The main body of a pneumatic robot tool changer, 300 a year, joins an ISO 9409-1-125-6-M10 wrist (six M10 bolts, two opposite 10 mm dowels) to a tool face 36.75 mm in front of it, inside a 180 mm circle and under 1.2 kg. Measured back from the tool face, it houses a lock collar with a 100 mm flange down to 8.5 mm, a 73.85 mm piston moving between 8.9 and 32.3 mm, a 98 mm cover in the last 3 mm, and two 22 x 21.8 mm pin bushes, tapered over their last 1 mm, on a 133.4 mm circle; five G3/8 lines reach the face on a 127 mm circle, two G1/8 ports feed the cylinder, and two sensors with 3 mm noses watch the piston at 12 and 31.5 mm from a side that also carries a 78 x 30 mm block. The opposite side takes a module, on four M4 screws set 50 x 18 mm apart and two 4 mm dowels. Air reaches 6.9 bar, and each pin is pushed sideways with 40.5 kN about 5 mm above the face.

The pins decide the material. Their bushes press the seats' edges with up to 40,500 / (22 x 20.8) x 5.57 = 493 MPa (5.57 allows for the tilting load), which 7075-T6 can just take at a yield of about 500 MPa and 6061 can't. Steel would break the mass limit.

At 300 a year the body is turned from solid, then milled and drilled. The 160 mm disc has two flats, 140 mm apart: the upper one carries the block, and a 35 mm notch in it brings the sensors close to the bore. The 74 mm bore is hard anodised, as the piston runs in it. At each end it opens to 74.8 mm, where the ducts and sensor holes come in, so the piston's seal doesn't cross their edges.

The wrist bolts sit in 22 mm deep pockets, reached from the tool face. Between a pocket and the nearest bush seat 3.6 mm of metal remains.

The part in CadQuery (millimetres):

```python
"""Body."""

from math import cos, radians, sin, sqrt, tan
import cadquery as cq

PITCH = {2.5: 0.45, 3: 0.5, 4: 0.7, 5: 0.8, 6: 1.0, 8: 1.25, 10: 1.5}
POINT = 0.5 / tan(radians(59))  # a drill's point, for each mm of its diameter
RUN_OUT = 2  # pitches drilled past a thread
REAM_STOCK, REAM_ROOM = 0.2, 0.6  # a reamed hole is drilled so much smaller and deeper
LEAD_IN = 0.3
BODY_D, BODY_T, FLAT, BODY_CHAMFER = 160, 36.75, 70, 0.5
NOTCH_W, NOTCH_FLOOR, NOTCH_R, NOTCH_LIP_R = 35, 51.5, 5, 3
SEAT_D, SEAT_DEPTH = 100, 8.5  # H8
BORE_D, BORE_LEAD_ANGLE = 74, 25  # H8 cylinder
BORE_RELIEF_D, FRONT_RELIEF_Z, REAR_RELIEF_Z = 74.8, -13.2, -29.9
BORE_LEAD = (BORE_RELIEF_D - BORE_D) / 2 / tan(radians(BORE_LEAD_ANGLE))
RECESS_D, RECESS_DEPTH = 98, 3  # H8, takes the pilot cover
WRIST_R, WRIST_HOLE, POCKET_D = 62.5, 10.7, 16.5
POCKET_DEPTH = 22
WRIST_ANGLES = range(0, 360, 60)
WRIST_DOWEL_D = 10
WRIST_DOWEL_DEPTH = 10
WRIST_DOWEL_ANGLES = (30, 210)
AIR_R, AIR_ANGLES, AIR_HOLE = 63.5, (20, 140, 160, 320, 340), 8.5
PORT_Z, PORT_FACE, PORT_SPOT = -19.3, 79, 23
G38_D = 16.66
G38_DRILL = 15
G38_DEPTH = 10.5
G38_DRILLED = 18
BUSH_SEAT_D = 15
BUSH_SEAT_DEPTH = 6.5
DRIVE_ANGLE, DRIVE_SPOT, DUCT_D = 200, 15, 3
G18_D = 9.73
G18_DRILL = 8.8
G18_DEPTH = 8
G18_DRILLED = 13
UNLOCK_PORT_Z, LOCK_PORT_Z = -12, -28.8
FLANGE_R = 43
COLLAR_SCREW_ANGLES = range(0, 360, 60)
COLLAR_THREAD_DEPTH = 13.5
SMALL_SCREW_ANGLE = 30
COLLAR_DOWEL_D = 6
COLLAR_DOWEL_ANGLE = 270
COLLAR_DOWEL_DEPTH = 12
DOWEL_GRIP = 0.02
M3_THREAD_DEPTH = 8
SENSOR_Z = (-12, -31.5)
COVER_Z = RECESS_DEPTH - BODY_T
FACE_GROOVE_D = 78
FACE_GROOVE_DEPTH = 1.15
SENSOR_GLAND_D = 4.6
SENSOR_GLAND_DEPTH = 1.3
COVER_SCREW_R = 44.5
COVER_SCREW_ANGLES = range(45, 360, 60)
PIN_R, PIN_ANGLES = 66.7, (40, 220)
PIN_BUSH_D = 22
PIN_SEAT = 22
STUD_D = 8
BLOCK_SCREW_X = 35
BLOCK_SCREW_Y = (4, 26)
BLOCK_THREAD_DEPTHS = (11.5, 7.5)  # the front pair runs into the wrist bolts' pockets
BLOCK_DOWEL_D = 4
BLOCK_DOWEL_X = 25
BLOCK_DOWEL_Y = 26
BLOCK_DOWEL_DEPTH = 6
MODULE_X, MODULE_Y, MODULE_THREAD_DEPTH, MODULE_DOWEL_D, MODULE_DOWEL_DEPTH = 25, (4, 22), 6, 4, 6
MODULE_DOWEL_Y = sum(MODULE_Y) / 2
SENSOR_HOLE = 3.1
FOOT_SCREW = (9.3, -0.5)
FOOT_THREAD_DEPTH = 6.5


def polar(r, angle, z=0):
    return (r * cos(radians(angle)), r * sin(radians(angle)), z)


def from_front(r, angle, z):
    return cq.Location(cq.Vector(*polar(r, angle, z)))


def radial(r, angle, z):
    """A place whose z points away from the wrist axis."""
    return cq.Location(cq.Plane(origin=polar(r, angle, z), xDir=(0, 0, -1), normal=polar(1, angle)))


def from_rear(r, angle, z):
    return cq.Location(polar(r, angle, z), (180, 0, 0))


def on_top(x, height, back):
    """A place above the wrist axis whose z points up and whose y points to the wrist."""
    return cq.Location((x, height, -back), (-90, 0, 0))


def on_bottom(x, back):
    """A place on the lower flat whose z points down and whose y points to the wrist."""
    return cq.Location((0, 0, 0), (0, 0, 1), 180) * on_top(x, FLAT, back)


def turned(*points):
    """A cutter turned about z, from (radius, z) points that end on the axis."""
    return (
        cq.Workplane("XZ")
        .polyline([(0, points[0][1]), *points])
        .close()
        .revolve(360, (0, 0, 0), (0, 1, 0))
    )


def placed(tool, places):
    return cq.Workplane("XY").newObject([tool.val().moved(place) for place in places])


def lead_in(d, size=LEAD_IN):
    return [(d / 2 + size, 0), (d / 2, -size)]


def drilled(d, start, depth):
    return [(d / 2, -start), (d / 2, -depth), (0, -depth - POINT * d)]


def tap_drill(d):
    return round(d - PITCH[d], 2 if d < 3 else 1)


def tapped_hole(d, depth):
    return turned(
        (d / 2, 0),
        (d / 2, -depth),
        *drilled(tap_drill(d), depth, depth + RUN_OUT * PITCH[d]),
    )


def reamed_hole(d, depth):
    return turned(
        *lead_in(d),
        (d / 2, -depth),
        *drilled(round(d - REAM_STOCK, 1), depth, depth + REAM_ROOM),
    )


BLOCK_DOWELS = [(x, BLOCK_DOWEL_Y) for x in (-BLOCK_DOWEL_X, BLOCK_DOWEL_X)]
DRIVE_PORTS = tuple(zip((UNLOCK_PORT_Z, LOCK_PORT_Z), SENSOR_Z))  # each duct lies level with a sensor

flat_x = sqrt((BODY_D / 2) ** 2 - FLAT**2)
notch = (
    cq.Workplane("XY")
    .center(0, FLAT)
    .rect(NOTCH_W, 2 * (FLAT - NOTCH_FLOOR))
    .extrude(-BODY_T)
    .edges("|Z")
    .fillet(NOTCH_R)
)
body = (
    cq.Workplane("XY")
    .moveTo(flat_x, -FLAT)
    .threePointArc((BODY_D / 2, 0), (flat_x, FLAT))
    .lineTo(-flat_x, FLAT)
    .threePointArc((-BODY_D / 2, 0), (-flat_x, -FLAT))
    .close()
    .extrude(-BODY_T)
    .cut(notch)
    .edges("|Z")
    .edges(cq.selectors.BoxSelector((-NOTCH_W / 2 - 1, FLAT - 1, -BODY_T), (NOTCH_W / 2 + 1, FLAT + 1, 0)))
    .fillet(NOTCH_LIP_R)
    .faces("|Z")
    .edges()
    .chamfer(BODY_CHAMFER)
)

# Collar seat, cylinder and cover recess
body = body.cut(
    turned(
        *lead_in(SEAT_D),
        (SEAT_D / 2, -SEAT_DEPTH),
        (FACE_GROOVE_D / 2, -SEAT_DEPTH),
        (FACE_GROOVE_D / 2, -SEAT_DEPTH - FACE_GROOVE_DEPTH),
        (BORE_RELIEF_D / 2, -SEAT_DEPTH - FACE_GROOVE_DEPTH),
        (BORE_RELIEF_D / 2, FRONT_RELIEF_Z),
        (BORE_D / 2, FRONT_RELIEF_Z - BORE_LEAD),
        (BORE_D / 2, REAR_RELIEF_Z + BORE_LEAD),
        (BORE_RELIEF_D / 2, REAR_RELIEF_Z),
        (BORE_RELIEF_D / 2, COVER_Z),
        (RECESS_D / 2, COVER_Z),
        (RECESS_D / 2, LEAD_IN - BODY_T),
        (RECESS_D / 2 + LEAD_IN, -BODY_T),
        (0, -BODY_T),
    )
)
body = body.cut(
    placed(
        tapped_hole(6, COLLAR_THREAD_DEPTH),
        [from_front(FLANGE_R, a, -SEAT_DEPTH) for a in COLLAR_SCREW_ANGLES],
    )
)
body = body.cut(
    placed(
        tapped_hole(3, M3_THREAD_DEPTH),
        [
            from_front(FLANGE_R, SMALL_SCREW_ANGLE, -SEAT_DEPTH),
            *[from_rear(COVER_SCREW_R, a, COVER_Z) for a in COVER_SCREW_ANGLES],
        ],
    )
)
body = body.cut(
    placed(
        reamed_hole(COLLAR_DOWEL_D - DOWEL_GRIP, COLLAR_DOWEL_DEPTH),
        [from_front(FLANGE_R, COLLAR_DOWEL_ANGLE, -SEAT_DEPTH)],
    )
)

# Wrist bolts and dowels
body = body.pushPoints([polar(WRIST_R, a) for a in WRIST_ANGLES]).cboreHole(WRIST_HOLE, POCKET_D, POCKET_DEPTH)
body = body.cut(
    placed(
        reamed_hole(WRIST_DOWEL_D, WRIST_DOWEL_DEPTH),
        [from_rear(WRIST_R, a, -BODY_T) for a in WRIST_DOWEL_ANGLES],
    )
)

# Seats of the guide pins' bushes, H7
body = body.pushPoints([polar(PIN_R, a) for a in PIN_ANGLES]).cboreHole(STUD_D, PIN_BUSH_D, PIN_SEAT)

# Pass-through air
spot_top = BODY_D / 2 - PORT_FACE + 1
air_hole = turned(
    *lead_in(BUSH_SEAT_D),
    (BUSH_SEAT_D / 2, -BUSH_SEAT_DEPTH),
    (AIR_HOLE / 2, -BUSH_SEAT_DEPTH),
    (AIR_HOLE / 2, PORT_Z),
    (0, PORT_Z),
)
air_port = turned(
    (PORT_SPOT / 2, spot_top),
    (PORT_SPOT / 2, 0),
    *lead_in(G38_D),
    (G38_D / 2, -G38_DEPTH),
    *drilled(G38_DRILL, G38_DEPTH, G38_DRILLED),
)
body = body.cut(placed(air_hole, [from_front(AIR_R, a, 0) for a in AIR_ANGLES]))
body = body.cut(placed(air_port, [radial(PORT_FACE, a, PORT_Z) for a in AIR_ANGLES]))

# Lock and unlock air
drive_port = turned(
    (DRIVE_SPOT / 2, spot_top),
    (DRIVE_SPOT / 2, 0),
    *lead_in(G18_D),
    (G18_D / 2, -G18_DEPTH),
    (G18_DRILL / 2, -G18_DEPTH),
    (G18_DRILL / 2, -G18_DRILLED),
    (0, -G18_DRILLED),
)
duct = turned((DUCT_D / 2, 0), (DUCT_D / 2, -PORT_FACE), (0, -PORT_FACE))
for port_z, duct_z in DRIVE_PORTS:
    body = body.cut(placed(drive_port, [radial(PORT_FACE, DRIVE_ANGLE, port_z)]))
    body = body.cut(placed(duct, [radial(PORT_FACE, DRIVE_ANGLE, duct_z)]))

# Sensors in the notch, the block above it, a module below
sensor_hole = turned(
    (SENSOR_GLAND_D / 2, 0),
    (SENSOR_GLAND_D / 2, -SENSOR_GLAND_DEPTH),
    (SENSOR_HOLE / 2, -SENSOR_GLAND_DEPTH),
    (SENSOR_HOLE / 2, -NOTCH_FLOOR),
    (0, -NOTCH_FLOOR),
)
body = body.cut(placed(sensor_hole, [on_top(0, NOTCH_FLOOR, -z) for z in SENSOR_Z]))
body = body.cut(
    placed(
        tapped_hole(3, FOOT_THREAD_DEPTH),
        [on_top(FOOT_SCREW[0], NOTCH_FLOOR, FOOT_SCREW[1] - z) for z in SENSOR_Z],
    )
)
for y, depth in zip(BLOCK_SCREW_Y, BLOCK_THREAD_DEPTHS):
    body = body.cut(
        placed(tapped_hole(4, depth), [on_top(x, FLAT, y) for x in (-BLOCK_SCREW_X, BLOCK_SCREW_X)])
    )
body = body.cut(
    placed(
        reamed_hole(BLOCK_DOWEL_D - DOWEL_GRIP, BLOCK_DOWEL_DEPTH),
        [on_top(x, FLAT, y) for x, y in BLOCK_DOWELS],
    )
)
body = body.cut(
    placed(
        tapped_hole(4, MODULE_THREAD_DEPTH),
        [on_bottom(x, y) for x in (-MODULE_X, MODULE_X) for y in MODULE_Y],
    )
)
body = body.cut(
    placed(
        reamed_hole(MODULE_DOWEL_D, MODULE_DOWEL_DEPTH),
        [on_bottom(x, MODULE_DOWEL_Y) for x in (-MODULE_X, MODULE_X)],
    )
)

result = body
```
